The stator of our servo motor is a ring of twelve separate teeth, each with its piece of yoke, built up from sheets to 66 mm. Design the sheet. Datum: the motor's axis, x along the tooth.

The rotor is 76.6 across and needs 0.7 of air. An aluminium frame bored 118 H7, its wall 3.4 at the thinnest, is shrunk over the ring at 200 °C and must still grip at 100 °C, against 42 N m; it loses 0.00135 mm of grip per kelvin. A 4 mm pin in the frame reaches in to radius 57.5 and clocks the ring. End insulators have a 2 mm square peg at radius 54 on the tooth's centre.

Each tooth carries about 1.1 mWb, at up to 267 Hz, and a coil of 24 turns, 1.5 mm over the enamel, wound before the ring is closed. Sheets must reach the winders as finished packs. We need 47,160,000 a year, 131 to a pack; the 132nd, the end sheet, is a part of its own.

At 267 Hz solid iron would overheat, so the sheet is 0.5 mm M400-50A, stamped. A tooth 11 wide in a 66 mm stack carries 1.1 mWb at 1.5 T. The yoke takes half of that flux on each side; it narrows to 5.2 at the seams, where that makes 1.6 T.

The grip is built into the outline. The back is 0.08 over the bore's diameter, and each of the twelve seams stands 0.02 proud, which adds 12 × 0.02 / π. Together that is 0.16 on the closed ring; 80 K of heating takes 0.11 and leaves 0.05 in a bore of exactly 118. H7 lets the bore be 0.035 larger, and then only 0.01 is left. Stretched by that, the frame's 3.4 wall still presses with 0.34 MPa, which at a friction of 0.15 holds about 70 N m over the 66 mm, against 42. There is nothing more to give away, so the tolerances of back and seams go upward only.

Tongue and groove on the seams line the segments up. Tooth tips leave a 2.4 mm slot mouth, since the coil is wound in the open and needn't pass it. A keyway in the back takes the pin, and a square hole behind the tooth's root takes the peg.

Three half-sheared pegs, 1.5 across and 0.3 high, press into the next sheet. The end sheet is pierced through at these places instead: it takes its neighbour's pegs, but has none to hold on to the pack before it, so the die gives out whole packs.

The part in CadQuery (millimetres):

```python
"""Stator lamination."""

import math
import cadquery as cq

STATOR_D = 118
SLOTS = 12
SHEET = 0.5
LOCK_D, LOCK_H, LOCK_GRIP = 1.5, 0.3, 0.02  # half-sheared pegs: the die presses each sheet into the one before, and gives out whole packs
STATOR_LOCKS = [(45, 0), (55, 8), (55, -8)]
STATOR_BORE, TOOTH_W, NECK_X, TIP_R, YOKE_X, SLOT_OPENING = 78, 11, 41, 40.4, 52, 2.4
BACK_GRIP, SEAM_GRIP = 0.08, 0.02
STATOR_PIN_D = 4
STATOR_PIN_L = 6
KEYWAY_X = 57.2
TONGUE_R = 1
TONGUE_AT = 56.4
PEG_X = 54
PEG_W = 2


def polar(radius, angle):
    return radius * math.cos(math.radians(angle)), radius * math.sin(math.radians(angle))


def lean(height, angle):
    return height * math.tan(math.radians(angle))


HALF_SLOT = 180 / SLOTS


def beside_seam(along, off):
    """A point so far out along the seam between two segments, and so far off it."""
    (x, y), (dx, dy) = polar(along, HALF_SLOT), polar(off, HALF_SLOT - 90)
    return x + dx, y + dy


def to_seam(x, gap):
    """The half width at x that leaves this gap to the neighbour."""
    return lean(x, HALF_SLOT) - gap / 2 / math.cos(math.radians(HALF_SLOT))


TIP = beside_seam(TIP_R, SLOT_OPENING / 2)
NECK, ROOT = (NECK_X, TOOTH_W / 2), (YOKE_X, TOOTH_W / 2)

side = [
    beside_seam(STATOR_BORE / 2 - 3, SLOT_OPENING / 2),
    TIP,
    NECK,
    ROOT,
    (YOKE_X, to_seam(YOKE_X, -SEAM_GRIP)),
    beside_seam(STATOR_D / 2 + 5, -SEAM_GRIP / 2),
]
segment = (
    cq.Workplane("XY")
    .polyline(side + [(x, -y) for x, y in side[::-1]])
    .close()
    .extrude(SHEET)
)
segment = segment.edges("|Z").filter(lambda e: abs(e.Center().x - TIP[0]) < 0.1).fillet(0.3)
segment = segment.edges("|Z").filter(lambda e: abs(e.Center().y) < TOOTH_W / 2 + 0.1).fillet(0.5)

ring = (
    cq.Workplane("XY")
    .circle((STATOR_D + BACK_GRIP) / 2)
    .circle(STATOR_BORE / 2)
    .extrude(SHEET)
)

# tongue and groove line the segments up
tongue = cq.Workplane("XY").center(*polar(TONGUE_AT, HALF_SLOT)).circle(TONGUE_R).extrude(SHEET)
groove = cq.Workplane("XY").center(*polar(TONGUE_AT, -HALF_SLOT)).circle(TONGUE_R + 0.05).extrude(SHEET)

peg_hole = (
    cq.Workplane("XY")
    .center(PEG_X, 0)
    .rect(PEG_W + 0.1, PEG_W + 0.1)
    .extrude(SHEET)
    .edges("|Z")
    .fillet(0.5)
)

# the winder grips the pack here; the top segment's takes the frame's pin
keyway = (
    cq.Workplane("XY")
    .center(KEYWAY_X + STATOR_PIN_L / 2, 0)
    .rect(STATOR_PIN_L, STATOR_PIN_D + 0.06)
    .extrude(SHEET)
    .edges("|Z")
    .fillet(0.3)
)

lock_holes = cq.Workplane("XY").pushPoints(STATOR_LOCKS).circle(LOCK_D / 2).extrude(LOCK_H)
lock_pegs = (
    cq.Workplane("XY", origin=(0, 0, SHEET))
    .pushPoints(STATOR_LOCKS)
    .circle((LOCK_D + LOCK_GRIP) / 2)
    .extrude(LOCK_H)
)

result = (
    segment.intersect(ring)
    .union(tongue)
    .cut(groove)
    .cut(peg_hole)
    .cut(keyway)
    .cut(lock_holes)
    .union(lock_pegs)
)
```
